This housing is a robot's elbow and carries the wrist's motors; its datum is the forearm's axis above the elbow axis, x forward, y left, z up, in mm. The elbow reducer seats at y −120, z −175 (pilot 168, sixteen M8 on 187) and its motor at y −37 from the left (pilot 110, four M8 on 145), while three 80 mm square motors seat at x 100, at y/z 63/0, −63/0 and 12/82 (pilots 70, four M6 on 90), and a 28 × 8 bearing ends at x 116, at 73/65.7. A gear case closes x 186 on 8 mm pins at −62/124 and 128/−46, a cover closes x −118, six wrist cables enter from the left through a seal in a 46 mm hole at x −76, z 45, the cable tray and box hang on two M6 screws at x 124, at y/z −70/−243 and 10/−243, the user's equipment takes two M8 on the right at x −60 and 140, z 84, stops take the drive's 2,900 N m at 132 mm from the elbow axis, the gear rooms hold oil, the shoulder lifts this mass, and 2,000 are made yearly.

The shoulder lifts this housing at every move, so it is aluminium A356. Its motor bay, gear room and reducer barrel are closed shapes, which calls for sand casting round cores.

I keep the motors' wall in the same casting. A separate plate would add a joint to seal and another error between motors and gears. The wall is 12 mm thick with raised pads, which gives the M6 motor screws about 14 mm of thread. The outer walls are 9 mm round the motor bay and most of the gear room, and about 29 to 36 mm behind the reducer's seat, where its M8 threads need the metal. Round the reducer's motor they are 25 to 29 mm, which no thread needs. The motor's pocket should be cored 8 mm larger in radius: that saves 0.8 kg and still leaves 9 mm between it and the motor bay.

The reducer's M8 threads are 18 mm deep, over two diameters, because a short thread in cast aluminium strips before a steel screw breaks. The two M8 threads for the user's equipment miss this: they are only 10 mm deep. They must be 16 mm deep, and their bosses 22 mm instead of 18, so that the drill stays clear of the gear room's oil.

At the stops, 2,900 N m / 0.132 m is 22 kN. Two cast lugs, one for each end of the travel, take it on flat radial faces and spread into the side wall behind them.

Both ends, the motor pads and the reducer's seat are milled. The two pin holes are reamed, since they set the gear case's position and with it the gear centres.

The model, in build123d:

```python
"""Elbow housing."""

import math
from types import SimpleNamespace as Sizes
from build123d import *

WAYS = {"+x": (1, 0, 0), "-x": (-1, 0, 0), "+y": (0, 1, 0), "-y": (0, -1, 0), "+z": (0, 0, 1), "-z": (0, 0, -1)}
PITCH = {3: 0.5, 4: 0.7, 5: 0.8, 6: 1, 8: 1.25, 10: 1.5, 12: 1.75, 16: 2}
HERE, FLIP = Location(), Rot(180, 0, 0)
UP, DOWN = (Align.CENTER, Align.CENTER, Align.MIN), (Align.CENTER, Align.CENTER, Align.MAX)
DRAFT = 1.5
SLOPE = math.tan(math.radians(DRAFT))
LEAD_IN = 0.5
BACKLASH = 0.03  # each tooth is thinned by this part of its module: at module 1.5 a pair may close by 0.12, of which fits and quench take 0.11 at worst
SNUG = 0.03  # play of a ground pilot, or of a seat that takes retaining compound


def facing(way, x=0, y=0, z=0):
    """A place whose z points that way, out of the metal."""
    return Plane((x, y, z), (0, 1, 0) if "x" in way else (1, 0, 0), WAYS[way]).location


def at_angles(place, circle, angles):
    return [place * Rot(0, 0, angle) * Pos(circle / 2, 0) for angle in angles]


def ring(place, circle, count, start=0):
    return at_angles(place, circle, [start + 360 * k / count for k in range(count)])


def pair(place, apart):
    return [place * Pos(side * apart / 2, 0) for side in (-1, 1)]


def lifted(places, by):
    return [place * Pos(0, 0, by) for place in places]


def polar(radius, angle):
    return radius * math.cos(math.radians(angle)), radius * math.sin(math.radians(angle))


def drilled(places, d, depth, seat=None, ream=False, through=True):
    """Plain holes. seat: diameter and height of a counterbore that stands on the place."""
    return Sizes(places=places, d=d, depth=depth, seat=seat, ream=ream, through=through, pitch=None)


def tapped(places, d, depth, pitch=None, through=False, seat=None):
    return Sizes(places=places, d=d, depth=depth, seat=seat, ream=False, through=through, pitch=pitch or PITCH[d])


def bored(places, d, depth, fit=True):
    """Round pockets. A fit is H7 and has a lead-in."""
    return Sizes(places=places if isinstance(places, list) else [places], d=d, depth=depth, fit=fit)


def stepped(start, outer, inner=None, rounds=None):
    """A turned shape from z = start on: each step is a diameter and the z at which it ends. rounds: the radius at a corner (diameter, z)."""
    return Sizes(start=start, end=outer[-1][1], outer=outer, inner=inner or [(0, outer[-1][1])], rounds=rounds or {})


def toothed(module, count, start, end, shift=0, thin=BACKLASH):
    return Sizes(module=module, count=count, start=start, end=end, shift=shift, thin=thin, tip=module * (count + 2 + 2 * shift))


def centres(a, b):
    return a.module * (a.count + b.count) / 2


ARM_LENGTH = 900
ELBOW_RISE = 175
RANGES = ((-180, 180), (-90, 150), (-180, 75), (-400, 400), (-125, 120), (-400, 400))
MOTOR_3 = Sizes(side=120, corner=16, length=315, cap=70, flange=12, pilot=110, circle=145, screw=8, shaft=24, shoulder=8, tip=50, key=8, thread=8, swivel=-10, socket=30, torque=11, grams=11000)
WRIST_MOTOR = Sizes(side=80, corner=10, length=170, cap=40, flange=10, pilot=70, circle=90, screw=6, shaft=19, shoulder=17, tip=40, key=6, thread=6, swivel=None, torque=3.2, grams=3900)
MOTOR_4 = Sizes(**{**vars(WRIST_MOTOR), "tip": 42, "key": None, "thread": 4, "bore": 9, "bore_depth": 22})  # its shaft is bored for the pinion's shank
REDUCER_3 = Sizes(d=206, case=67, out=70, seat=168, carrier=166, pilot=90, case_circle=187, case_screw=8, case_count=16, grip=34,
                  circle=148, screw=10, rim=34, sun=toothed(1, 17, 65, 83), crank=toothed(1, 63, -16, -2), grams=15000)
MOTOR_SETBACK = 83  # from a reducer's mounting face to its motor's flange
PLUG = Sizes(d=14, pitch=1.5, length=9, head=19, height=4)  # DIN 908
BEARINGS = {"4203": (17, 40, 16, 24), "6001": (12, 28, 8, 17.1), "6002": (15, 32, 9, 21), "6005": (25, 47, 12, 32), "6201": (12, 32, 10, 18.5), "6801": (12, 21, 5, 14.9), "6811": (55, 72, 9, 61), "71918": (90, 125, 18, 103)}
SEAT_3 = facing("-y", 0, -120, -ELBOW_RISE)
BUFFER = Sizes(places=[facing("+y", -68, -186, 148), *pair(facing("+y", 0, -154, 770), 60)], d=44, shape=stepped(-14, [(25 - SNUG, 0), (40, 28)], [(13, 16), (19, 28)]))
BAY_BACK, BAY_FRONT, WALL_FRONT, CASE_BACK = -118, 100, 116, 186
ELBOW_ROWS = [(BAY_BACK, -116, 137, -78), (-42, -118, 143, -84), (34, -119, 146, -95), (110, -118, 147, -107), (CASE_BACK, -114, 146, -113)]  # x, right side, top, floor
ELBOW_LEFT, ELBOW_WALL = 146, 9
ELBOW_CHIN = Sizes(side=[(40, -70), (40, -215), (104, -232), (182, -122), (182, -70)], right=-108, left=28, edge=16)  # it carries the gear room down into the barrel: x, z
MOTOR_WALL = Sizes(back=102, front=114, hub=28)
ELBOW_BARREL_R, ELBOW_BARREL_BACK = 116, 30
ELBOW_LUGS = Sizes(overrun=3, inner=109, outer=156, top=-151, foot=-96, front=([(140, 52), (96, 52)], [(166, 76), (80, 76)]), rear=([(94, 124), (94, 69), (72, 83)], [(128, 146), (122, 46), (69, 82)]))
MOTOR_3_SEAT = SEAT_3 * Pos(0, 0, -MOTOR_SETBACK) * Rot(0, 0, 90)
REAR_BOSS = 22
FINE_BACKLASH = 0.075  # 0.12 in the first stage of axis 4: its centres may close by 0.16, of which pilot, seats and quench take 0.12 at worst
PINION_4_TEETH, LAY_WHEEL_TEETH = toothed(0.8, 13, MOTOR_4.tip, 57, 0.4, FINE_BACKLASH), toothed(0.8, 145, 143, 156, -0.4, FINE_BACKLASH)
LAY_PINION_TEETH, WHEEL_4_TEETH = toothed(1.5, 14, 166, 199, 0.4), toothed(1.5, 117, 167, 197, -0.4)
WRIST_PINION_TEETH, WHEEL_5_TEETH, WHEEL_6_TEETH = toothed(1.5, 28, 30, 40), toothed(1.5, 56, 130, 140), toothed(1.5, 56, 117, 127)
LAY_ANGLE, MOTOR_4_ANGLE = 42, 165
LAY_AT = polar(centres(LAY_PINION_TEETH, WHEEL_4_TEETH), LAY_ANGLE)
MOTOR_4_AT = tuple(a + b for a, b in zip(LAY_AT, polar(centres(PINION_4_TEETH, LAY_WHEEL_TEETH), MOTOR_4_ANGLE)))
WRIST_MOTORS_AT = [MOTOR_4_AT, (centres(WRIST_PINION_TEETH, WHEEL_5_TEETH), 0), (-centres(WRIST_PINION_TEETH, WHEEL_6_TEETH), 0)]
WRIST_MOTOR_SEATS = [facing("+x", BAY_FRONT, y, z) for y, z in WRIST_MOTORS_AT]
CASE_SCREWS_AT = [(-96, 68), (40, 130), (126, 123), (130, -12), (117, -85), (52, -98), (-51, -98), (-89, -84)]
CASE_SCREW_SEAT = 202
CASE_SCREWS = [facing("+x", CASE_SCREW_SEAT, y, z) for y, z in CASE_SCREWS_AT]
CASE_DOWELS = [facing("-x", CASE_BACK, y, z) for y, z in ((-62, 124), (128, -46))]  # a round pin and a diamond pin
REAR_SCREWS = [facing("-x", BAY_BACK, y, z) for y, z in ((-98, 76), (-62, 122), (92, 121), (133, 70), (133, 20), (30, -64), (-36, -64))]  # clear of the motors' way out
BRACKET_PAD_X = 124
SIDE_MOUNTS = [facing("-y", -60, -114, 84), facing("-y", 140, -114, 84)]  # for the user's equipment
BAY_RIBS = [(facing("-y", 40, -123, -6), 70), (facing("-y", 40, -121, 41), 36)]  # place, length
BRACKET_SCREWS = [facing("+x", BRACKET_PAD_X, y, -243) for y in (-70, 10)]
GROMMET = Sizes(place=facing("+y", -76, 144, 45), hole=46, wall=10, face=56, stock=2, shape=stepped(-13, [(53, -9.5), (49, -0.5), (53, 3)]), rows={"wrist": (7, 7.4, 12), "signal": (-9, 4.8, 9)})
MOTOR_3_SCREWS = ring(MOTOR_3_SEAT * FLIP, MOTOR_3.circle, 4, 45)
ELBOW_PLUGS = at_angles(MOTOR_3_SEAT * FLIP, 142, (90, 270))
CASE_PLUGS = [facing("+x", 212, 84, 112), facing("+y", 131, ELBOW_CHIN.left - 1, -152)]
HOUSING_DOWELS = drilled([p * FLIP for p in CASE_DOWELS], 8, 13, ream=True, through=False)
WRIST_MOTOR_SCREWS = [p for seat in WRIST_MOTOR_SEATS for p in ring(seat * FLIP, WRIST_MOTOR.circle, 4, 45)]
ELBOW_HOLES = [tapped(ring(SEAT_3, REDUCER_3.case_circle, REDUCER_3.case_count), 8, 18), tapped(MOTOR_3_SCREWS, 8, 36, through=True),
               tapped(lifted(CASE_SCREWS, CASE_BACK - CASE_SCREW_SEAT), 10, 25), tapped(REAR_SCREWS, 6, REAR_BOSS, through=True), tapped(BRACKET_SCREWS, 6, 14),
               HOUSING_DOWELS, tapped(WRIST_MOTOR_SCREWS, 6, WALL_FRONT - BAY_FRONT, through=True), tapped(CASE_PLUGS[1:], PLUG.d, 14, PLUG.pitch, through=True, seat=(22, 2)),
               tapped(ELBOW_PLUGS, PLUG.d, 32, PLUG.pitch, through=True), tapped(SIDE_MOUNTS, 8, 10)]
LAY_FLOAT = 0.3  # takes up the lengths of case, housing and layshaft
REAR_LAY_SEAT = facing("+x", WALL_FRONT, *LAY_AT)
ELBOW_SEATS = Sizes(case=bored(SEAT_3, REDUCER_3.seat, 8), pocket=bored(MOTOR_3_SEAT * FLIP * Pos(0, 0, 4), 166, 4, False), motor=bored(MOTOR_3_SEAT * FLIP * Pos(0, 0, 4), MOTOR_3.pilot, 9, False),
                    grommet=bored(GROMMET.place, GROMMET.hole, GROMMET.wall + GROMMET.stock + 1), outer_face=bored(lifted([GROMMET.place], GROMMET.stock), GROMMET.face, GROMMET.stock, False),
                    inner_face=bored(lifted([GROMMET.place], -GROMMET.wall), GROMMET.face, 2 * GROMMET.stock, False),
                    pilots=bored(lifted(WRIST_MOTOR_SEATS, MOTOR_WALL.front - BAY_FRONT), WRIST_MOTOR.pilot, MOTOR_WALL.front - BAY_FRONT + 0.5),
                    hub=bored(facing("+x", MOTOR_WALL.front), MOTOR_WALL.hub, 9, False), relief=bored(REAR_LAY_SEAT, 22, 9, False), layshaft=bored(REAR_LAY_SEAT, BEARINGS["6001"][1], BEARINGS["6001"][2] + LAY_FLOAT))


def outline(points):
    """A polygon; a third number rounds that corner."""
    area = sum(a[0] * b[1] - a[1] * b[0] for a, b in zip(points, [*points[1:], points[0]]))
    with BuildSketch() as sketch:
        Polygon(*[p[:2] for p in (points if area > 0 else points[::-1])], align=None)
        for x, y, radius in (p for p in points if len(p) > 2 and p[2]):
            fillet(sketch.vertices().sort_by_distance((x, y, 0))[0], radius)
    return sketch.sketch.face()


def inset_points(points, by, least=3):
    """The corners of an anticlockwise outline, moved inward."""
    corners, moved = [Vector(p[:2]) for p in points], []
    for k, (corner, (*_, radius)) in enumerate(zip(corners, points)):
        before, after = ((b - a).normalized().rotate(Axis.Z, 90) for a, b in ((corners[k - 1], corner), (corner, corners[(k + 1) % len(corners)])))
        at = corner + (before + after) * (by / (1 + before.dot(after)))
        moved.append((round(at.X, 2), round(at.Y, 2), radius and max(radius - by, least)))
    return moved


def oblong_points(length, width, radius=0):
    return [(x * length / 2, y * width / 2, radius) for x, y in ((1, 1), (-1, 1), (-1, -1), (1, -1))]


def oblong(length, width, radius=0):
    return outline(oblong_points(length, width, radius))


def spin(points, place=HERE, mode=Mode.ADD):
    """Revolves an outline of (radius, z) about the place's z."""
    revolve(place * (Plane.XZ * outline(points)), Axis.Z.located(place), mode=mode)


def rod(d, start, end, places=(HERE,), mode=Mode.ADD):
    with Locations(*lifted(places, min(start, end))):
        Cylinder(d / 2, abs(end - start), align=UP, mode=mode)


def bore(d, start, end, places=(HERE,)):
    rod(d, start, end, places, Mode.SUBTRACT)


def cut_round(sections):
    """Cuts each line of (radius, z), revolved, at all of its places."""
    cutters = []
    for line, places in sections:
        with BuildPart(mode=Mode.PRIVATE) as cutter:
            spin([(0, line[0][1]), *line, (0, line[-1][1])])
        cutters += [place * cutter.part for place in places]
    if cutters:
        add(cutters, mode=Mode.SUBTRACT)


def seat_line(seat):
    r = seat.d / 2
    return [(r, -seat.depth), *([(r, -LEAD_IN), (r + LEAD_IN, 0)] if seat.fit else [(r, 0)])]


def cut_seats(seats):
    cut_round([(seat_line(seat), seat.places) for seat in vars(seats).values()])


def boss(d, depth, places, mode=Mode.ADD, draft=3):
    """A cast boss whose top is the place."""
    with Locations(*places):
        Cone(d / 2 + depth * math.tan(math.radians(draft)), d / 2, depth, align=DOWN, mode=mode)


def pad(length, width, radius, depth, place, mode=Mode.ADD, draft=3):
    """A cast pad whose top is the place."""
    grow = depth * math.tan(math.radians(draft))
    loft([place * oblong(length, width, radius), place * Pos(0, 0, -depth) * oblong(length + 2 * grow, width + 2 * grow, radius + grow)], ruled=True, mode=mode)


def hole_line(holes):
    r, floor = holes.d / 2, -holes.depth
    drill = [(r - holes.pitch / 2, floor - 2 * holes.pitch), (r - holes.pitch / 2, floor)] if holes.pitch and not holes.through else []
    seat = [(holes.seat[0] / 2, z) for z in (0, holes.seat[1])] if holes.seat else []
    return [*drill, (r, floor), (r, 0), *seat]


def cut_holes(sets):
    cut_round([(hole_line(holes), holes.places) for holes in sets])


def keel(x0, x1, z0, z1, radius, right, left, mode=Mode.ADD):
    """A block with draft to both sides of the parting y = 0."""
    sections = [facing("-y", (x0 + x1) / 2, y, (z0 + z1) / 2) * oblong(x1 - x0 - 2 * SLOPE * abs(y), z1 - z0 - 2 * SLOPE * abs(y), radius) for y in (right, 0, left)]
    loft(sections, ruled=True, mode=mode)


def barrel(radius, seat_place, back, edge, mode=Mode.ADD):
    """A reducer's barrel, from its seat to y = back, with draft from y = 0."""
    y = seat_place.position.Y
    spin([(0, 0), (radius + SLOPE * y, 0), (radius, y), (radius - SLOPE * back, y - back, edge), (0, y - back)], seat_place, mode)


def drive_room(unit, motor, place, pocket, back):
    """The oil room behind a reducer, the motor's cored pilot and its pocket."""
    oil, wall, stock = unit.seat / 2 - 6, -MOTOR_SETBACK + 30, 3
    spin([(0, 8), (oil, 8), (oil, wall, 10), (motor.pilot / 2 - stock, wall), (motor.pilot / 2 - stock, -MOTOR_SETBACK - stock),
          (pocket, -MOTOR_SETBACK - stock), (pocket + 3, place.position.Y - back - 1), (0, place.position.Y - back - 1)], place)


def elbow_points(row, inset=0):
    """The housing's outline: a crowned right side that turns over a bevel into the roof."""
    _, right, top, floor = row
    return inset_points([(0, top, 0), (-86, top - 3, 30), (right + 7, top - 40, 56), (right - 2, 8, 500), (right + 2, floor + 3, 42), (0, floor, 0),
                         (ELBOW_LEFT, floor + 4, 44), (ELBOW_LEFT, top - 4, 34)], inset)


def elbow_section(row, inset=0, shift=0):
    return facing("+x", row[0] + shift) * outline(elbow_points(row, inset))


def elbow_chin(wall=0):
    points = [(*p, 0) for p in ELBOW_CHIN.side]
    with BuildPart() as chin:
        loft([facing("-y", y=y) * outline(inset_points(points, wall + SLOPE * abs(y))) for y in (ELBOW_CHIN.right + 2 * wall, 0, ELBOW_CHIN.left - 1.5 * wall)], ruled=True)
        if not wall:
            ends = chin.faces().sort_by(Axis.Y)
            fillet([*ends[0].edges(), *ends[-1].edges()], ELBOW_CHIN.edge)
    return chin.part


def elbow_lugs():
    """Each lug spreads into the side wall behind its working face."""
    for buffer, limit, side, rows in zip(BUFFER.places[:0:-1], RANGES[2][::-1], (1, -1), (ELBOW_LUGS.front, ELBOW_LUGS.rear)):
        x, z = buffer.position.X, buffer.position.Z - ARM_LENGTH
        angle = limit + side * ELBOW_LUGS.overrun + math.degrees(math.atan2(z, x) + side * math.asin(BUFFER.shape.outer[1][0] / 2 / math.hypot(x, z)))
        loft([facing("-y", 0, y, -ELBOW_RISE) * outline([*((*polar(r, angle - side * draft), 4) for r in (ELBOW_LUGS.inner, ELBOW_LUGS.outer + 2 * draft)), (*heel, radius), *((*p, 4) for p in corners)])
              for y, draft, radius, (heel, *corners) in zip((ELBOW_LUGS.top, ELBOW_LUGS.foot), (0, 1), (10, 20), rows)], ruled=True)


def elbow_body():
    with BuildPart() as body:
        loft([elbow_section(row) for row in ELBOW_ROWS])
        barrel(ELBOW_BARREL_R, SEAT_3, ELBOW_BARREL_BACK, 12)
        add(elbow_chin())
        keel(70, BRACKET_PAD_X + 4, -260, -222, 8, -88, 22)
        elbow_lugs()
        boss(20, 8, SIDE_MOUNTS, draft=50)
        for place, length in BAY_RIBS:
            pad(length, 7, 3, 6, place, draft=45)
    return body.part


def elbow_room(stock=0):
    """The cored inside; stock is left on the pads of the wrist motors."""
    with BuildPart() as wall:
        extrude(facing("+x", MOTOR_WALL.back) * oblong(400, 500), MOTOR_WALL.front - MOTOR_WALL.back)
        for seat in WRIST_MOTOR_SEATS:
            pad(WRIST_MOTOR.side, WRIST_MOTOR.side, 8, stock + 3, seat * FLIP * Pos(0, 0, stock))
        boss(42, 4, [REAR_LAY_SEAT], draft=30)
        bore(WRIST_MOTOR.pilot - 6, -10, 20, WRIST_MOTOR_SEATS)
    with BuildPart() as room:
        loft([elbow_section(row, ELBOW_WALL) for row in ELBOW_ROWS])
        for row, past in ((ELBOW_ROWS[0], -8), (ELBOW_ROWS[-1], 8)):
            extrude(elbow_section(row, ELBOW_WALL), past)
        add(elbow_chin(ELBOW_WALL) & Pos(BAY_FRONT + 105, 0) * Box(200, 400, 600, mode=Mode.PRIVATE))
        add(wall.part, mode=Mode.SUBTRACT)
        bore(2 * ELBOW_BARREL_R - 18, -170, 10, [SEAT_3])
        for places, d, depth in ((lifted(CASE_SCREWS, CASE_BACK - CASE_SCREW_SEAT), 23, 38), (HOUSING_DOWELS.places, 24, 22), (REAR_SCREWS, 18, REAR_BOSS), (SIDE_MOUNTS, 20, 18)):
            bore(d, -depth, 9, places)
        drive_room(REDUCER_3, MOTOR_3, SEAT_3, 87, ELBOW_BARREL_BACK)
        boss(GROMMET.face + 8, 8, [GROMMET.place * Pos(0, 0, -GROMMET.wall - GROMMET.stock) * FLIP], Mode.SUBTRACT, draft=30)
        rod(GROMMET.hole - 6, -16, 6, [GROMMET.place])
    return room.part


with BuildPart() as housing:
    add(elbow_body())
    add(elbow_room(), mode=Mode.SUBTRACT)
    extrude(facing("+x", BRACKET_PAD_X, -30, -241) * oblong(140, 56), 10, mode=Mode.SUBTRACT)
    cut_seats(ELBOW_SEATS)
    cut_holes(ELBOW_HOLES)

result = housing.part
```
